A drone's arm plugs into a round socket and must not twist in it. We need the piece that stops it and also refuses arms of the other kind.

Take the arm's axis as datum, with distances along it from the hub's centre. The socket's flat top is 22 mm above the axis. It has two M3 threads at radius 107, 13.5 mm either side of the axis, and between them a slot through the roof, 10.1 mm long and 5.1 wide. The arm's end is 30 mm in diameter, with a keyway 5.1 wide whose floor lies 12.8 above the axis. The other kind of arm has a keyway only 4.1 wide. Allow for 5 N m of twist.

You have from radius 98 to 120 along the arm, and 44 mm across. Two go on each aircraft: 120 a year.

The part bolts on from outside and reaches in through the roof, so the socket can be bored and finished without a key in the way. I mill block and key as one piece of 6061 bar, cutting the key and the seating face in the same set-up so that they stay square.

The key is 5 mm wide and 10 long with round ends: too wide for the other arm's keyway. Its tip stops 13.1 mm above the axis, 0.3 short of the keyway's floor, so only the flanks touch. 5 N m at a radius of 14.1 mm is 355 N. The straight flank bears over 5 x 1.36 mm, which makes 52 MPa, easy for 6061.

The block is 17 x 36 mm and 15.5 high. Its two screw heads are sunk, with 7 mm of metal under each. A 0.3 mm chamfer on the key's tip eases it into the slot.

The part in CadQuery (millimetres):

```python
"""Key block CW. Its key reaches through the socket's roof, holds an arm against twisting and turns away one of the other hand.

The origin lies on the socket's flat top, 22 above the arm's axis and 107 from the hub's centre; x runs along the arm and z up.
"""

import cadquery as cq

CLEAR = {2: 2.2, 3: 3.4, 4: 4.5, 6: 6.6}
SOCKET_W = 44
KEY_L = 10
KEY_SCREW_Y = 13.5
KEYS = {-1: (5, 13.1), 1: (4, 12.3)}  # width, and height of the tip over the arm's axis: by the hand of its upper rotor, an arm takes a wide, shallow key or a narrow, deep one
KEY_BLOCK_L, KEY_BLOCK_W, KEY_BLOCK_H, KEY_BLOCK_FOOT = 17, 36, 15.5, 7

hand = -1

wide, tip = KEYS[hand]
block = (
    cq.Workplane("XY")
    .box(KEY_BLOCK_L, KEY_BLOCK_W, KEY_BLOCK_H, centered=(True, True, False))
    .edges("|Z")
    .fillet(3)
    .faces(">Z")
    .chamfer(1)
    .faces(">Z")
    .workplane()
    .pushPoints([(0, -KEY_SCREW_Y), (0, KEY_SCREW_Y)])
    .cboreHole(CLEAR[3], 6, KEY_BLOCK_H - KEY_BLOCK_FOOT)
)
key = (
    cq.Workplane("XY")
    .slot2D(KEY_L, wide)
    .extrude(tip - SOCKET_W / 2)
    .faces("<Z")
    .chamfer(0.3)
)

result = block.union(key)
```
